This door closes the underside of a small classroom robot's battery box, and pupils open it by thumb, without tools; 4,000 are needed a year. Heights count up from the box's underside, lengths rearward from the rear faces of two fixed catches, which are 2.2 mm wide, at x = ±4.4, with their tops at 1.8. The box's front wall runs from 3.25 to 4.95 and has a notch 54.4 wide and 1.5 high; the opening behind it is 59.9 wide and ends at 61.5. There the rear wall has three windows, 4.6 wide and 1.6 high, at x = 0 and ±26.5, starting at height 1.45. Four AA cells, 106 g together, lie lengthwise above the door at 14.8 pitch, their axes at 9.4. A gap 5 wide and 4.5 high between the catches is open to the front.

The door needs a hinge side that hooks in and a front that springs, in one piece. ABS, injection moulded, gives both. Three tabs, 4 mm wide and 1.2 thick, enter the rear windows.

The latch is a bar 46 mm long between its ends, 1.3 thick and 5 high. A cantilever could be pulled off; a bar held at both ends cannot be bent far. Two ramped barbs overlap the catches by 1.2 mm. A thumb on the tab frees them with 4 to 5 N, and after about 1.75 mm the bar stops on the box's front wall. The strain there is at most 12 × 1.3 × 1.75 / 46² = 1.3%, which ABS takes repeatedly.

The barbs and tabs have nothing below them, so the mould's flat half can rise under them and no side core is needed. The panel is 1.5 mm thick. Three ribs, 4.2 high, stand between the cells and part them.

The part in CadQuery (millimetres):

```python
"""Battery door. Its latch is a bar held at both ends.

The box's underside is at z = 5 here, and the rear faces of the catches are at y = 2.8.
"""

import cadquery as cq

SIDES = (1, -1)  # left, right
CELL_PITCH = 14.8
DRAFT = 0.5
GROUND_CLEARANCE = 5
BAY_W, BAY_FRONT, BAY_REAR = 59.6, 7.9, 64.2
BOX_FRONT = BAY_FRONT - 2
CATCH_X, CATCH_W, CATCH_Y, CATCH_Z = 4.4, 2.2, 2.8, 6.8
DOOR_T, DOOR_PLAY = 1.5, 0.2
DOOR_Z = GROUND_CLEARANCE + DOOR_T
DOOR_TAB_XS, DOOR_TAB_W, DOOR_TAB_T, DOOR_TAB_Y = (-26.5, 0, 26.5), 4, 1.2, (62, 66)
GUSSET_W, GUSSET_L = 1, 3
DOOR_RIB_T, DOOR_RIB_H, DOOR_RIB_Y = 1.1, 4.2, (17, 53)
DOOR_Y = (BOX_FRONT + DOOR_PLAY, BAY_REAR - DOOR_PLAY / 2)
LATCH_SPAN, LATCH_T, LATCH_H, LATCH_ARM_W, LATCH_ROOT_R = 46, 1.3, 5, 4, 0.5
LATCH_W = LATCH_SPAN + 2 * LATCH_ARM_W
LATCH_CATCH, BARB_LAND, THUMB_TAB = 1.2, 0.4, (4, 6, 3)
LATCH_Y, BARB_Z = CATCH_Y + DOOR_PLAY, CATCH_Z + DOOR_PLAY


def middle(span):
    return (span[0] + span[1]) / 2


def size(span):
    return abs(span[1] - span[0])


def row(count, pitch):
    """Evenly spaced places in a row about its middle."""
    return [(k - (count - 1) / 2) * pitch for k in range(count)]


def pads(places, width, length, start, height, angle=0):
    """Like rectangular blocks, standing on height start and narrowing upwards by the angle."""
    sketch = cq.Workplane("XY", origin=(0, 0, start)).pushPoints(places).rect(width, length)
    return sketch.extrude(height, taper=angle) if angle else sketch.extrude(height)


panel, gap = (BAY_FRONT, DOOR_Y[1]), (LATCH_Y + LATCH_T, DOOR_Y[0])

# Panel, whose front corners stop on the bay's wall, the slot behind the latch, and the ribs that part the cells
front = (LATCH_Y, BAY_FRONT)
slot = pads([(0, middle(gap))], LATCH_SPAN, size(gap), GROUND_CLEARANCE, DOOR_T).edges("|Z").fillet(LATCH_ROOT_R)
door = (
    pads([(0, middle(panel))], BAY_W - DOOR_PLAY, size(panel), GROUND_CLEARANCE, DOOR_T)
    .edges("|Z")
    .fillet(0.8)
    .union(pads([(0, middle(front))], LATCH_W, size(front), GROUND_CLEARANCE, DOOR_T))
    .cut(slot)
)
ribs = [(x, middle(DOOR_RIB_Y)) for x in row(3, CELL_PITCH)]
door = door.union(pads(ribs, DOOR_RIB_T, size(DOOR_RIB_Y), DOOR_Z, DOOR_RIB_H, DRAFT))

# The latch's bar, its two ramped barbs and the thumb tab
top, tip, inside = GROUND_CLEARANCE + LATCH_H, CATCH_Y - LATCH_CATCH, LATCH_Y + LATCH_T / 4
door = door.union(pads([(0, LATCH_Y + LATCH_T / 2)], LATCH_W, LATCH_T, DOOR_Z, top - DOOR_Z, DRAFT))
for s in SIDES:
    barb = (
        cq.Workplane("YZ", origin=(s * CATCH_X, 0, 0))
        .polyline([
            (tip, BARB_Z),
            (LATCH_Y, BARB_Z),
            (LATCH_Y, DOOR_Z),
            (inside, DOOR_Z),
            (inside, top),
            (tip, BARB_Z + BARB_LAND),
        ])
        .close()
        .extrude(CATCH_W / 2, both=True)
    )
    door = door.union(barb)
width, length, height = THUMB_TAB
door = door.union(pads([(0, inside - length / 2)], width, length, GROUND_CLEARANCE, height, DRAFT))

# Three tabs, each on two gussets
tabs = [(x, middle(DOOR_TAB_Y)) for x in DOOR_TAB_XS]
door = door.union(pads(tabs, DOOR_TAB_W, size(DOOR_TAB_Y), DOOR_Z, DOOR_TAB_T))
for x in (x + s * GUSSET_W for x in DOOR_TAB_XS for s in SIDES):
    gusset = (
        cq.Workplane("YZ", origin=(x, 0, 0))
        .polyline([
            (DOOR_TAB_Y[0] - GUSSET_L, DOOR_Z),
            (DOOR_TAB_Y[0], DOOR_Z),
            (DOOR_TAB_Y[0], DOOR_Z + DOOR_TAB_T),
        ])
        .close()
        .extrude(GUSSET_W / 2, both=True)
    )
    door = door.union(gusset)

result = door
```
